- Carries a nozzle changer's 5/2 valve and connects it to the air supply, two cylinder hoses and two silencers.
- Datum (mm): underside of the deck, midway between its two M3 threads at X ±19. The channel's walls stand at Y 6.75 and -42.75, its open end is at X 49, and its open bottom lies 56.5 below.
- Valve: 44 x 10, 16 high, with its own gasket, centred on X 0, Y -8. Its 3 mm ports lie at X -14 (exhaust), -7 (open), 0 (supply), 7 (shut) and 14 (exhaust). M2 screws at (-19, -10.5) and (19, -5.5) reach 4 past it.
- M5 fittings with 3.5 stubs: supply coupling facing the open end, 10 hexagon; silencers, 8 hexagon; hose elbows.
- Valve and fittings go on first; the unit is then fixed from below.
- Dry air at 5.3 bar, 15 to 40 °C; 400 a year.

The deck closes the top and the valve sits on the bottom, so all five M5 ports leave through the sides: hoses at the front, a silencer at each end, the supply toward the channel's open end. Each passage is two straight blind holes that meet, so none needs a plug.

That sets the 30 mm height. The exhaust ports lie 10.5 mm above the valve's face, which leaves 2 mm between their threads and the blind M2 holes. The supply port is 11.5 mm higher, so the two hexagons clear by 1.1 mm even corner to corner. Another 8 mm keeps the coupling off the deck. The supply drilling passes between the hose ports with 3.2 mm of wall to their threads.

Two M3 screws run through the block into the deck. Their 5.5 mm heads clear the valve's side by 0.25 mm, so they go in with the valve fitted.

I mill it from aluminium 6061, which takes the threads and the flat gasket face directly, and drill the side ports in a jig.

The part in build123d (millimetres):

```python
"""Valve block. The origin lies on the valve's face, in the middle of its row of ports: 30 below the brief's datum and at its Y -8. Z points up to the deck."""

from math import radians, tan
from build123d import *

UP, DOWN = (Align.CENTER, Align.CENTER, Align.MIN), (Align.CENTER, Align.CENTER, Align.MAX)
TO_FRONT, TO_RIGHT, TO_LEFT, TO_FLOOR = Rot(90, 0, 0), Rot(0, 90, 0), Rot(0, -90, 0), Rot(180, 0, 0)
CLEAR = {2: 2.2, 3: 3.4, 4: 4.5}  # clearance holes by thread
CORE = {2: 1.6, 2.5: 2.05, 3: 2.5, 4: 3.3, 5: 4.2}  # tap drills by thread
PITCH = 19
FIX_Y = 18  # line of the tapped holes under the deck, from the channel's middle
VALVE_Y = 10  # line of the valve's ports, from the channel's middle
MANIFOLD_L, MANIFOLD_W, MANIFOLD_H, MANIFOLD_FRONT = 46, 20, 30, -7
VALVE_BOLTS, VALVE_TAP, VALVE_DRILL = [(-19, -2.5), (19, 2.5)], 5, 6.2
WAY, WAY_PITCH, WORK_Z, INLET_Z = 3, 7, 10.5, 22
PORT_TAP = 5.5
PORT_DRILL = 10
INLET_DRILL = 25
WORK_PORTS = [Pos(i * WAY_PITCH, MANIFOLD_FRONT, WORK_Z) * TO_FRONT for i in (-1, 1)]
EXHAUST_PORTS = [Pos(-MANIFOLD_L / 2, 0, WORK_Z) * TO_LEFT, Pos(MANIFOLD_L / 2, 0, WORK_Z) * TO_RIGHT]
INLET_PORT = Pos(MANIFOLD_L / 2, 0, INLET_Z) * TO_RIGHT
MANIFOLD_BOLTS = [(i * PITCH, FIX_Y - VALVE_Y) for i in (-1, 1)]


def drilled(d, depth):
    """A blind hole with the drill's point, down from each current location."""
    Cylinder(d / 2, depth, align=DOWN, mode=Mode.SUBTRACT)
    with Locations((0, 0, -depth)):
        Cone(0, d / 2, d / 2 * tan(radians(31)), align=DOWN, mode=Mode.SUBTRACT)


def tapped(thread, length, depth):
    Cylinder(thread / 2, length, align=DOWN, mode=Mode.SUBTRACT)
    drilled(CORE[thread], depth)


with BuildPart() as block:
    with Locations((0, MANIFOLD_FRONT + MANIFOLD_W / 2)):
        Box(MANIFOLD_L, MANIFOLD_W, MANIFOLD_H, align=UP)
    for i in range(-2, 3):  # exhaust, open, supply, shut, exhaust
        with Locations(Pos(i * WAY_PITCH, 0) * TO_FLOOR):
            drilled(WAY, WORK_Z if i else INLET_Z)
    with Locations(*WORK_PORTS, *EXHAUST_PORTS):
        tapped(5, PORT_TAP, PORT_DRILL)
    with Locations(INLET_PORT):
        tapped(5, PORT_TAP, INLET_DRILL)
    with Locations([Pos(x, y) * TO_FLOOR for x, y in VALVE_BOLTS]):
        tapped(2, VALVE_TAP, VALVE_DRILL)
    with Locations(MANIFOLD_BOLTS):
        Hole(CLEAR[3] / 2)

result = block.part
```
